Wheels run in pairs on the inside of a rubber track, one on each side of its drive lugs. Design one wheel; we need 600 a year, beside 600 each of two other diameters.

Datum is the middle of the track, measured outward along the axle. Lugs reach out to 44 mm, and the belt's edge is at 75 mm. The axle lies 63 mm above the belt's inner face. It turns with the wheel. From 44.5 to 61 mm it is ground to 15 mm; an M12 thread follows, out to 80 mm. At 44.5 mm stands the bearing's inner ring, 20.4 mm across, which the wheel must press on without touching the outer ring. A washer 24 mm across and a lock nut hold it.

Each wheel sees 850 N radially in a 3 g landing, and 450 N sideways at the rim in a turn. It works in mud and stones.

The axle's height sets the diameter at 126 mm. I turn the wheel from a slice of 6061 bar and mill back and spokes. A casting die for 600 a year, and others for the other diameters, would not pay.

A nose 20 mm across and 1.5 mm high touches only the bearing's inner ring. The rim starts behind it, 46 mm out, so it clears the lugs by 2 mm, and ends at 70 mm, inside the belt's edge. The nut sits in a 26 mm recess on a floor 17.5 mm thick, just past the end of the ground seat, so it clamps the wheel and not the axle.

The back is hollowed to leave a web of up to 10 mm and a 5 mm rim. Five forked spokes leave openings for mud to fall through.

A spoke's root is about 9 mm wide and 7 mm thick. With two fifths of the side load's moment on one spoke, it sees 0.4 × 450 × 63 / (9 × 7² / 6) = 154 MPa, against a yield of about 275.

The neck between boss and web sets the boss's size. The nut's recess and the hollow back end at the same depth, so only the metal between their corners joins the two. A 32 mm boss would leave 3 mm there. Over a fifth of the neck's circumference, 18 mm, the same moment would give 0.4 × 450 × 63 / (18 × 3² / 6) = 420 MPa, far over yield. The boss is therefore 40 mm across: the neck is 7 mm thick behind each spoke and at least as wide as the spoke's root, so it is as strong. Between the spokes the openings cut flats on the boss, which leave a wall of 4 mm round the recess.

The wheel is tumbled and powder coated, with bore, nose and nut seat masked.

The model, in CadQuery:

```python
"""Road wheel. z = 0 is the nose's face, 44.5 mm out from the middle of the track; z points outward."""

import math
import cadquery as cq


def polar(centre, radius, degrees):
    return (centre[0] + radius * math.cos(math.radians(degrees)), centre[1] + radius * math.sin(math.radians(degrees)))


ROAD_D = 126
AXLE_D = 15
WHEEL_W, WHEEL_NOSE, WHEEL_WEB, WHEEL_DISH, WHEEL_CROWN, WHEEL_RIM, WHEEL_BOSS_D = 27.5, 1.5, 10, 3, 2, 6, 40  # the boss leaves a 7 mm neck between the nut's recess and the hollow back
NUT_RECESS_D, NUT_SEAT, SPOKES = 26, 17.5, 5


def wheel_blank(d, nose):
    """The turned wheel: a face that falls from a ridge to the rim and to the nut's recess, and a nose that bears on the inner ring."""
    blank = (
        cq.Workplane("XZ")
        .polyline([
            (AXLE_D / 2, 0), (10, 0), (10, nose), (d / 2, nose),
            (d / 2, WHEEL_W - WHEEL_CROWN), (d / 3 + 0.5, WHEEL_W), (d / 3 - 0.5, WHEEL_W),
            (WHEEL_BOSS_D / 2, WHEEL_W - WHEEL_DISH), (NUT_RECESS_D / 2, WHEEL_W - WHEEL_DISH),
            (NUT_RECESS_D / 2, NUT_SEAT), (AXLE_D / 2, NUT_SEAT),
        ])
        .close()
        .revolve(360, (0, 0, 0), (0, 1, 0))
    )
    blank = blank.edges("%CIRCLE").edges(cq.selectors.RadiusNthSelector(-1)).chamfer(1)
    return blank.faces("<Z").edges("%CIRCLE").edges(cq.selectors.RadiusNthSelector(0)).chamfer(0.5)


def wheel_windows(d):
    """The opening between two spokes, and the one in the fork of a spoke; the spoke lies along x."""
    rim, between, origin = d / 2 - WHEEL_RIM, 180 / SPOKES, (0, 0)
    half = [(18.5, 22), (0.32 * d, 26), (rim, 13)]
    corners = [polar(origin, r, -a) for r, a in half] + [(rim + 0.5, 0)] + [polar(origin, r, a) for r, a in half[::-1]]
    large = (
        cq.Workplane("XY")
        .polyline(corners)
        .close()
        .extrude(WHEEL_W)
        .edges("|Z and (not >X)")
        .fillet(3.2)
        .edges("|Z and >X")
        .fillet(20)
        .rotate((0, 0, 0), (0, 0, 1), between)
    )
    small = (
        cq.Workplane("XY")
        .polyline([polar(origin, r, a) for r, a in ((0.345 * d, 0), (rim, -15), (rim, 15))])
        .close()
        .extrude(WHEEL_W)
        .edges("|Z")
        .fillet(1.6)
    )
    return large, small


d = ROAD_D
nose = WHEEL_NOSE

# hollow back
hollow = (
    cq.Workplane("XY")
    .circle(d / 2 - WHEEL_RIM + 1)
    .circle(WHEEL_BOSS_D / 2)
    .extrude(WHEEL_W - WHEEL_WEB)
)
wheel = wheel_blank(d, nose).cut(hollow)

for window in wheel_windows(d):
    for i in range(SPOKES):
        wheel = wheel.cut(window.rotate((0, 0, 0), (0, 0, 1), i * 360 / SPOKES))

result = wheel
```
